- Right-hand wall of the sealed electrics bay on a mower.
- Datum: the bay's lower front corner; sizes are given as rearward / up.
- Tray: 2 mm floor and front wall end against the panel's inner face.
- Hinged cover: inner face 204.5 up, sloping from 78 / 204.5 to 187.5 / 139, then straight down. Its 9 mm foam should be squeezed to 6.5 on this panel's edge and stops 13 above the datum, beside the hinge.
- Fan and filter: 76 mm airway at 96 / 44, M4 screws on a 71.5 square.
- M8 chassis bolt at 91 / 123; M6 screws of an electronics plate at 32 / 181 and 38 / 157; M5 pivot of the cover's stay at 149 / 95.
- Carries nearly half of the 25 kg bay, with jolts: the bay's weight lies about 83 rearward, close to the chassis bolts at 91, so the two bolts in the front wall take little of it.
- Rain and dust outside. 300 a year.

All the interfaces lie in one plane, so this is a flat 2 mm S235 blank, laser-cut and welded to the tray. No fold is needed, because its bare edge does the sealing.

That edge follows the cover's inside at a distance of 6.5: 198 high at the front, then down the slope to a rear edge 181 back. The foam is therefore squeezed equally all along. Below the foam's end the outline steps out to 187, half a millimetre from the cover, which narrows the gap beside the hinge.

The airway is a 76 mm hole with four 4.5 mm holes round it, so one set of screws can hold the filter outside and the fan inside. The other holes are plain clearances: 9 for the chassis bolt, 6.6 for the plate's two screws and 5.5 for the stay. Laser cutting places them all in one setting.

The model, in build123d:

```python
"""Right panel. Drawn from the machine's origin: the brief's datum lies at x = -296, y = 240, and rearward is -x."""

from math import atan2, pi, tan
from build123d import *

SIDES = (-1, 1)  # left, right
CLEAR = {3: 3.4, 4: 4.5, 5: 5.5, 6: 6.6, 8: 9, 10: 11, 12: 13, 14: 15.5}  # clearance holes
TUBE = 30
RAIL_TOP = 378
TUBE_Z = RAIL_TOP - TUBE / 2
REAR_Y = -387
CROSS_Y = -281  # cross member ahead of the bay
COVER_T = 1.5
COVER_TOP = 446
COVER_CREASE = -374
COVER_REAR = -485
COVER_KNEE = 380
COVER_SLOPE = atan2(COVER_TOP - COVER_KNEE, COVER_CREASE - COVER_REAR)
BAY_FRONT = CROSS_Y - TUBE / 2
BAY_LOW = 240
BAY_T = 2
PANEL_T = 2
FLOOR_Z = BAY_LOW + BAY_T
SEAL_GAP = 6.5
FAN_SPAN = 71.5
FAN_HOLE = 76
INLET_AT = (-392, 284)
FAN_SCREWS = [(a * FAN_SPAN / 2, b * FAN_SPAN / 2) for a in SIDES for b in SIDES]
HINGE_K = 10
HINGE_Y, HINGE_Z = COVER_REAR + COVER_T + HINGE_K / 2, FLOOR_Z + HINGE_K / 2
HINGE_SEAL_D = 12
SEAL_LOW = HINGE_Z + HINGE_SEAL_D / 2
STAY_PIN_AT = (-445, 335)
PLATE_BOLTS = ((-328, 421), (-334, 397))


def rounded(corners):
    """A polygon through (u, v) or (u, v, corner radius)."""
    with BuildSketch() as sketch:
        points = [c[:2] for c in corners]
        clockwise = sum(a[0] * b[1] - a[1] * b[0] for a, b in zip(points, points[1:] + points[:1])) < 0
        Polygon(*(points[::-1] if clockwise else points), align=None)
        for u, v, r in (c for c in corners if len(c) == 3):
            fillet(sketch.vertices().sort_by_distance((u, v, 0))[0], r)
    return sketch.sketch


def air_opening():
    with BuildSketch() as opening:
        Circle(FAN_HOLE / 2)
        with Locations(*FAN_SCREWS):
            Circle(CLEAR[4] / 2)
    return opening.sketch


def inside_cover(gap):
    """Top, crease, knee and rear of an outline so far from the cover's inner face."""
    inset = COVER_T + gap
    return COVER_TOP - inset, COVER_CREASE + inset * tan(COVER_SLOPE / 2), COVER_KNEE - inset * tan((pi / 2 - COVER_SLOPE) / 2), COVER_REAR + inset


def side_panel(holes):
    """Seen from the right: x forward, y up. It follows the cover's inside, and its edge presses into the seal."""
    top, crease, knee, rear = inside_cover(SEAL_GAP)
    heel = inside_cover(0.5)[3]
    with BuildPart() as panel:
        extrude(rounded([(BAY_FRONT, BAY_LOW, 2), (BAY_FRONT, top, 2), (crease, top, 4), (rear, knee, 4), (rear, SEAL_LOW, 1), (heel, SEAL_LOW), (heel, BAY_LOW + 10), (HINGE_Y + 4, BAY_LOW)]), PANEL_T)
        for at, d in [((REAR_Y, TUBE_Z), 8), (STAY_PIN_AT, 5), *[(at, 6) for at in PLATE_BOLTS], *holes]:
            with Locations(at):
                Hole(CLEAR[d] / 2)
    return panel.part


with BuildPart() as panel:
    add(side_panel([]))
    extrude(Pos(INLET_AT) * air_opening(), PANEL_T, mode=Mode.SUBTRACT)

result = panel.part
```
